In the front half of an 80 mm robot joint, greased inside and in room air outside, this ring holds the output's bearing and shaft seal against a 62 N m tilting moment and 500 N sideways. Forward from its rear face come a gear flange's 65.99 mm spigot, 3.8 mm long, a shim, nominally 0.2 mm and picked at assembly from 0.1 to 0.4 mm in steps of 0.02 mm, a 50 x 66 x 8 mm crossed roller bearing to be pinched by 0.02 to 0.04 mm, and a 54 x 60 x 3 mm seal; the hub's 62 mm flange then turns from 15.5 to 23.5 mm, where all screw heads must end. The gear flange has eight M3 threads on a 72 mm circle (0°, every 45°) for screws 22 mm long that reach 3 mm behind the rear face, and midway between them pass M2.5 screws, 25 mm long, that reach 10.5 mm behind it; 1,000 housings are needed a year.

The ring is mostly hole, so it is turned from thick 6061-T6 tube, which also keeps it light round the steel bearing.

The bearing bore is 65.98 mm, a 0.02 mm press, and 11.98 mm deep. Spigot, shim and bearing nominally add up to 12.00 mm, so tightening the flange gives a 0.02 mm pinch. The bore's depth alone may be out by 0.03 mm, which could lose it, so spigot, bearing and depth are measured and the shim is picked to suit each housing. The shoulder is also the rear end of the 60 mm seal seat. Ahead of it the mouth opens to 65 mm, which clears the turning flange by 1.5 mm all round.

The screw lengths set the head seats: 4.5 mm deep for M3 and 9 mm for M2.5. A closed 6.2 mm seat for the M3 heads would leave a 0.4 mm skin toward the mouth, so these seats open inward. The M2.5 seats are 5.2 mm wide, keep 0.9 mm and stay closed.

The model, in FreeCAD:

```python
"""Gear housing."""

import math

import FreeCAD as App
import Part
from FreeCAD import Vector

CLEARANCE = {2: 2.2, 2.5: 2.9, 3: 3.4}
EDGE = 0.3
PRESS_GRIP = 0.02
BODY_D, BOLT_PCD, BOLTS = 80, 72, 8
BOLT_STAGGER = 180 / BOLTS
ROLLER_OD = 66
ROLLER_W = 8
SHIM_T = 0.2
ROLLER_NIP = 0.02
BRIM_T = 3.5
BRIM_SPIGOT = 3.8
HOUSING_L, HOUSING_MOUTH_D = 23.5, 65
SEAL_OD = 60
SEAL_W = 3
BRIM_SEAT_W = 6.2
BRIM_SEAT_DEPTH = 4.5
CASE_SEAT_D = 5.2
CASE_SEAT_DEPTH = 9
HOUSING_Z = BRIM_T
SHIM_Z = HOUSING_Z + BRIM_SPIGOT
ROLLER_Z = SHIM_Z + SHIM_T
HUB_Z = ROLLER_Z + ROLLER_W


def corners(side):
    """One side of a turned section as (diameter, z) points, with its chamfers worked out."""
    points = []
    for k, (d, z, *size) in enumerate(side):
        if not size:
            points.append((d, z))
            continue
        for next_d, next_z, *_ in (side[k - 1], side[k + 1]):
            share = size[0] / math.hypot((next_d - d) / 2, next_z - z)
            points.append((d + (next_d - d) * share, z + (next_z - z) * share))
    return points


def sides(outside, inside):
    """Outside and bore of a turned section, each from the rear face to the front face, with the chamfers at both faces."""
    return tuple(corners([other[0][:2], *side, other[-1][:2]])[1:-1] for side, other in ((outside, inside), (inside, outside)))


def half_section(outside, inside):
    outer, inner = sides(outside, inside)
    points = [Vector(d / 2, 0, z) for d, z in outer + inner[::-1]]
    return Part.Face(Part.makePolygon(points + points[:1]))


def polar(shape, start=0):
    """Copies of a shape, one per bolt, around the Z axis."""
    return [shape.rotated(Vector(0, 0, 0), Vector(0, 0, 1), start + k * 360 / BOLTS) for k in range(BOLTS)]


ROLLER_SEAT_D = ROLLER_OD - PRESS_GRIP
RIB_AT, MOUTH_AT = HUB_Z - HOUSING_Z - ROLLER_NIP, HUB_Z - HOUSING_Z + SEAL_W
HOUSING_OUTSIDE = [(BODY_D, 0, EDGE), (BODY_D, HOUSING_L, EDGE)]
HOUSING_INSIDE = [(ROLLER_SEAT_D, 0, EDGE), (ROLLER_SEAT_D, RIB_AT), (SEAL_OD, RIB_AT), (SEAL_OD, MOUTH_AT, EDGE), (HOUSING_MOUTH_D, MOUTH_AT), (HOUSING_MOUTH_D, HOUSING_L, EDGE)]

housing = half_section(HOUSING_OUTSIDE, HOUSING_INSIDE).revolve(Vector(0, 0, 0), Vector(0, 0, 1), 360)

brim_hole = Part.makeCylinder(CLEARANCE[3] / 2, HOUSING_L, Vector(BOLT_PCD / 2, 0, 0))
case_hole = Part.makeCylinder(CLEARANCE[2.5] / 2, HOUSING_L, Vector(BOLT_PCD / 2, 0, 0))
housing = housing.cut(polar(brim_hole) + polar(case_hole, BOLT_STAGGER))

case_seat = Part.makeCylinder(CASE_SEAT_D / 2, CASE_SEAT_DEPTH, Vector(BOLT_PCD / 2, 0, HOUSING_L - CASE_SEAT_DEPTH))
housing = housing.cut(polar(case_seat, BOLT_STAGGER))

# the seats of the M3 heads open inward
seat_in, seat_out, seat_r = BOLT_PCD / 2 - BRIM_SEAT_W, BOLT_PCD / 2, BRIM_SEAT_W / 2
a = Vector(seat_out, seat_r, HOUSING_L)
b = Vector(seat_in, seat_r, HOUSING_L)
c = Vector(seat_in, -seat_r, HOUSING_L)
d = Vector(seat_out, -seat_r, HOUSING_L)
seat_end = Part.Arc(d, Vector(seat_out + seat_r, 0, HOUSING_L), a).toShape()
seat_profile = Part.Wire([*Part.makePolygon([a, b, c, d]).Edges, seat_end])
brim_seat = Part.Face(seat_profile).extrude(Vector(0, 0, -BRIM_SEAT_DEPTH))
housing = housing.cut(polar(brim_seat))

result = housing.removeSplitter()
Part.show(result)
```
